At the top of a robot's sliding tool shaft, this part is the last stop: if the shaft runs down too far, it lands on a soft buffer and holds the shaft.
- Shaft: 25 mm outside, hardened. In its side, 6 mm below the top end, is a 90° conical seat 5 mm wide.
- Buffer: 58 mm outside, with a 27 mm bore. The part's underside must be 12 mm below the shaft's end to meet it at the right height.
- It travels in a guard whose bore is 48 mm at the narrowest.
- Load: the drive's peak thrust of 945 N plus 109 N of weight, downwards.
- The shaft also turns fast, so nothing may stick out.
- It must come off with hand tools when the shaft is changed.
- 500 a year.

The collar must hold 1,054 N on a smooth, hard shaft and still come off. It is a ring of C45, turned from bar, then slit and drilled on the mill: 44 mm outside, 12 mm high, 25 mm bore.

An M4 screw across the 1.5 mm slit closes it. At 4.5 N m the screw pulls 4.5 / (0.2 x 0.004) = 5.6 kN. That takes grade 12.9; an 8.8 screw would yield. Counting that force on both halves at a friction of 0.12, the grip is 1.3 kN, already above the load. The shaft must be degreased before the collar goes on, or the friction can be lower. A set screw with a cone point stands in the shaft's seat, which fixes the height and backs up the grip.

The outside leaves 2 mm to the guard all round, and gives the buffer a broad ring to land on. The clamp screw's head lies inside the 44 mm circle, in a notch that runs out to the side and so leaves no thin edge.

The part in CadQuery (millimetres):

```python
"""Top collar. z = 0 is its underside, 12 mm below the shaft's top end."""

import cadquery as cq

CLEAR = {2.5: 2.9, 3: 3.4, 4: 4.5, 5: 5.5, 6: 6.6, 8: 9, 10: 11, 14: 15.5}
LEAD_IN = 0.5
SHAFT_D = 25
CLAMP_X = 16.5
CLAMP_SEAT = 4
CLAMP_BORE = 7.5
SET_SCREW = 5
COLLAR_D, COLLAR_T, COLLAR_SLIT = 44, 12, 1.5


def broken(d, z0, z1, edge=0.3):
    """The corners of a turned diameter with both edges broken."""
    return [(d - 2 * edge, z0), (d, z0 + edge), (d, z1 - edge), (d - 2 * edge, z1)]


def clamp_screw(z):
    """At the seat of a clamp screw, z toward its head."""
    return cq.Workplane("XZ", origin=(CLAMP_X, -CLAMP_SEAT, z))


def head_notch(z):
    """A clamp screw's counterbore runs out to the side, so that it leaves no feather edge."""
    return clamp_screw(z).center(CLAMP_BORE, 0).slot2D(3 * CLAMP_BORE, CLAMP_BORE).extrude(COLLAR_D / 2)


profile = [
    (SHAFT_D + 1, 0),
    *broken(COLLAR_D, 0, COLLAR_T, 1),
    (SHAFT_D + 1, COLLAR_T),
    (SHAFT_D, COLLAR_T - LEAD_IN),
    (SHAFT_D, LEAD_IN),
]
set_screw = (
    cq.Workplane("XZ", origin=(0, SHAFT_D / 2 - 1, COLLAR_T / 2))
    .circle(SET_SCREW / 2)
    .extrude(-COLLAR_D / 2)
)

collar = (
    cq.Workplane("XZ")
    .polyline([(d / 2, z) for d, z in profile])
    .close()
    .revolve(360, (0, 0, 0), (0, 1, 0))
    .cut(cq.Workplane("XY").box(COLLAR_D, COLLAR_SLIT, COLLAR_T, centered=(False, True, False)))
    .cut(head_notch(COLLAR_T / 2))
    .cut(clamp_screw(COLLAR_T / 2).circle(CLEAR[4] / 2).extrude(-CLAMP_SEAT))
    .cut(clamp_screw(COLLAR_T / 2).circle(4 / 2).extrude(-25))
    .cut(set_screw)
)

result = collar
```
